The front arm of our folding quadcopter is a channel, open below. Your part closes it, shows its lamp and catches the aircraft when it leans.

Datum: the arm's pivot axis and the underside of its eye, y along the arm, z up. The finished underside follows (y, z): (10, 0), (22, -1.4), (30, -2.6), (34, -4.6), (66, -0.3), then level. As far as y 22.5 the arm's own walls reach this line, and only x -3.1 to 2.7 is open between them. Beyond that the walls end 1.2 mm higher. Screw bosses stand at (2, 26), (-1.6, 63.6) and (4.8, 63.6), ending 2.4 mm above the line. The lamp's lens, 18 x 4.6 mm with a wider flange inside, is centred on (1.1, 45.5).

The motor is at (1.6, 73.9). Level ground lies at z -44.6. With the arm open, the motor's end is some 77 mm outside the edge over which the aircraft tips. It should be caught within 10°, yet normally stand clear. Allow a sideways knock of 10 N. 100,000 a year.

A lean of 10° over 77 mm lowers this end by 13.6 mm, so the leg may stop that far above the ground. I end it at z -32.3. The gap of 12.3 mm closes at about 9°, and in normal standing the leg stays clear.

Plate and leg are one ABS injection moulding. The plate is 1.15 mm thick, 2 mm round the leg, and follows the arm's underside. Toward the pivot it narrows to a tongue that fits between the walls with 0.1 mm on each side.

The leg is 32 mm long and tapers from 9.6 to 5.4 mm. A core pin hollows it from above to a wall of about 1.1 mm, which avoids sink marks and saves weight. At its root 10 N gives 320 N mm / 57 mm³ = 5.6 MPa. The plate round the root is weaker. At 1.15 mm throughout, and held by its wells alone, it fails: a knock toward the pivot sends all 320 N mm through a section of 15 x 1.15 mm between leg and wells: 320 N mm / 3.3 mm³ = 97 MPa, and ABS yields at about 40 MPa. So the plate is 2 mm thick between the arm's walls from y 62 to 82, and its outer end has a lip, 4 mm wide and 1.2 mm thick, that hooks 1 mm into a slot in the arm's end wall. Held at both ends, 20 mm apart, the plate bears 16 N x 8.7 mm / 11 mm³ = 13 MPa at the leg.

A knock across the arm presses one edge of the plate on the arm's wall, 9 mm from the middle, with 320 N mm / 9 mm = 36 N. Beside the leg the plate then bears 36 N x 4.2 mm / 6.4 mm³ = 24 MPa. The lip takes two thirds of the pull, 24 N, and bears 24 N x 1.6 mm / 2.4 mm³ + 3 MPa = 19 MPa at its root. A drop test must prove it all.

I ask the arm's designer for the slot: through the end wall from y 83.2 to 84.3, x -0.5 to 3.7 and z 2.0 to 3.6, formed by a slide from outside, with a floor that bears 24 N. The cover goes in with its pivot end 3 mm low, is pushed 1 mm outward and swings shut. Its own mould needs no slide: the steel reaches under the lip through a hole in the plate, which the arm covers.

Three wells sink the screw heads. A slot of 4.8 x 18.4 mm shows the lens and holds back its flange.

CAD program (CadQuery, mm):

```python
"""Left front cover."""

import math
import cadquery as cq

WALL = 1.0
DRAFT = math.tan(math.radians(0.6))
SHUT = math.tan(math.radians(4))  # the lean of an edge at which steel shuts on steel
CLEAR = 1.6
RECESS = 3.2
WELL = 5.5
FRONT_ARM = dict(motor=(1.6, 73.9), seat=8.7, root=22.5, screws=[(2, 26), (-1.6, 63.6), (4.8, 63.6)], lamp_y=45.5,
                 rows=[(0, -5.4, 5.4, 4.7), (20, -5.4, 5.5, 4.7), (28, -5.3, 5.7, 5.4), (36, -5.2, 5.9, 7.2), (47, -5, 6.6, 8.3), (58, -4.8, 7.6, 8.7), (64, -5.6, 8.8, 8.7), (70, -6.6, 9.8, 8.7)],
                 keel=[(0, 0), (10, 0), (22, -1.4), (30, -2.6), (34, -4.6), (66, -0.3), (95, -0.3)])
SEAT_D, ARM_CHAMFER = 19.4, 1.2
GUARD_D, GUARD_OUT, GUARD_HIGH = 14.4, 5.2, 6.2  # the step that a propeller guard clips on
COVER_THICK, COVER_START, WIRE_WAY = 1.2, 10, (-3.1, 2.7)
LEG_D, LEG_TIP, LEG_LENGTH, LEG_OUT = 9.6, 5.4, 32, 3.2
ARM_LENS = (4.6, 18)
# The thicker plate round a long leg: half its plan, as (distance from the motor's axis, y). It leaves room to push the lip 1 mm outward
PAD_THICK, PAD = 2, [(4.6, 62), (6.2, 66.5), (6.6, 69), (8, 72), (8, 77), (6, 80), (5, 82.3)]
LIP_WIDE, LIP_THICK, LIP_Z, LIP_Y = 4, 1.2, 2.4, (7.2, 9.2, 10.3)  # hooks into the arm's end wall; its height over the underside, and its back, face and tip from the motor


def rectangle(u0, u1, v0, v1):
    return [(u0, v0), (u1, v0), (u1, v1), (u0, v1)]


def grown(corners, by, z):
    """The closed wire of these counterclockwise corners at height z, moved outward by that much."""
    spots = [cq.Vector(u, v, z) for u, v in corners]
    normals = [(b - a).normalized().cross(cq.Vector(0, 0, 1)) for a, b in zip(spots, spots[1:] + spots[:1])]
    moved = [p + (m + n) * (by / (1 + m.dot(n))) for p, m, n in zip(spots, normals[-1:] + normals[:-1], normals)]
    return cq.Wire.makePolygon(moved, close=True)


def rib(corners, root, tip, lean=DRAFT):
    """An outline extruded with draft or another lean, true size at its tip."""
    return cq.Workplane(obj=cq.Solid.makeLoft([grown(corners, abs(tip - root) * lean, root), grown(corners, 0, tip)], True))


def rod(centre, steps):
    """A solid of revolution through steps of (height, diameter)."""
    profile = [(0, steps[0][0]), *((d / 2, z) for z, d in steps), (0, steps[-1][0])]
    return cq.Workplane("XZ", origin=(*centre, 0)).polyline(profile).close().revolve(360, (0, 0, 0), (0, 1, 0))


def post(centre, root, tip, d):
    """A boss with draft; d at its tip."""
    return rod(centre, [(root, d + 2 * abs(tip - root) * DRAFT), (tip, d)])


def head_hole(centre, mouth, seat, end):
    """The recess for a tapping screw's head, and its clearance hole."""
    return rod(centre, [(mouth, RECESS + 2 * abs(seat - mouth) * DRAFT), (seat, RECESS), (seat, CLEAR), (end, CLEAR)])


def along(line, y):
    """The height of a polyline at y."""
    return next(z0 + (z1 - z0) * (y - y0) / (y1 - y0) for (y0, z0), (y1, z1) in zip(line, line[1:]) if y <= y1)


def arm_beam(arm):
    sections = []
    for y, inner, outer, top in arm["rows"]:
        keel = along(arm["keel"], y)
        side = [(-(DRAFT * (z - keel) + cut), z) for z, cut in ((-14, 0), (top - ARM_CHAMFER, 0), (top, ARM_CHAMFER))]
        corners = [*((outer + d, y, z) for d, z in side), *((inner - d, y, z) for d, z in reversed(side))]
        sections.append(cq.Wire.makePolygon(corners, close=True))
    return cq.Workplane(obj=cq.Solid.makeLoft(sections, True))


def arm_skin(arm):
    (x, y), keel, top = arm["motor"], arm["keel"][-1][1], arm["seat"]
    seat = rod((x, y), [(keel - 3, SEAT_D + 0.06), (top - 0.5, SEAT_D - 0.2), (top, SEAT_D - 1.2)])
    guard = post((x, y + GUARD_OUT), keel - 3, keel + GUARD_HIGH, GUARD_D)
    return arm_beam(arm).union(seat).union(guard)


def below_keel(arm, rise=0):
    profile = [(-9, rise), *((y, z + rise) for y, z in arm["keel"][1:]), (100, -20), (-9, -20)]
    return cq.Workplane("YZ").workplane(offset=-60).polyline(profile).close().extrude(120)


def cover_plan(arm, gap=0.1):
    """Toward the eye the cover is only a tongue between the walls."""
    inner, outer = WIRE_WAY[0] + gap, WIRE_WAY[1] - gap
    start, root = COVER_START + gap, arm["root"] + gap
    return [(inner, start), (outer, start), (outer, root), (20, root), (20, 110), (-20, 110), (-20, root), (inner, root)]


def cover_screws(arm):
    """Where the heads bear."""
    return [(u, v, along(arm["keel"], v) + 1.4) for u, v in arm["screws"]]


def arm_cover(arm, leg):
    """The plate that closes an arm, with the window of its lamp, and a leg of that length."""
    (x, y), keel, (wide, long) = arm["motor"], arm["keel"][-1][1], ARM_LENS
    plan = cq.Workplane("XY").workplane(offset=-25).polyline(cover_plan(arm)).close().extrude(35)
    cover = arm_skin(arm).intersect(below_keel(arm, COVER_THICK - 0.05)).intersect(plan)

    # a knock on a long leg needs a thicker plate, and a lip that holds its outer end
    pad = [(x + u, v) for u, v in PAD] + [(x - u, v) for u, v in reversed(PAD)]
    half, (back, face, end) = LIP_WIDE / 2, (y + v for v in LIP_Y)
    cover = cover.union(rib(pad, -2, 2).intersect(below_keel(arm, PAD_THICK)))
    cover = cover.union(rib(rectangle(x - half, x + half, back, end), keel + 0.5, keel + LIP_Z + LIP_THICK))
    cover = cover.cut(rib(rectangle(x - half - 0.05, x + half + 0.05, face, end + 0.05), keel - 0.5, keel + LIP_Z, SHUT))  # the way of the steel under the lip

    for u, v, z in cover_screws(arm):
        cover = cover.union(post((u, v), z - 2.5, z + WALL, WELL - 0.3))
    cover = cover.cut(below_keel(arm))

    cover = cover.union(rod((x, y + LEG_OUT), [(keel + 0.2, LEG_D), (keel - leg + 0.5, LEG_TIP), (keel - leg, LEG_TIP - 1)]))
    cover = cover.cut(rod((x, y + LEG_OUT), [(keel + 3, LEG_D - 1.9), (keel - leg + 1.2, LEG_TIP - 2.1)]))
    for u, v, z in cover_screws(arm):
        cover = cover.cut(head_hole((u, v), z - 3, z, z + 2))

    lens = (x / 2 + 0.3, arm["lamp_y"], along(arm["keel"], arm["lamp_y"]) - 3)
    return cover.cut(cq.Workplane("XY", origin=lens).slot2D(long + 0.4, wide + 0.2, 90).extrude(7))


result = arm_cover(FRONT_ARM, LEG_LENGTH)
```
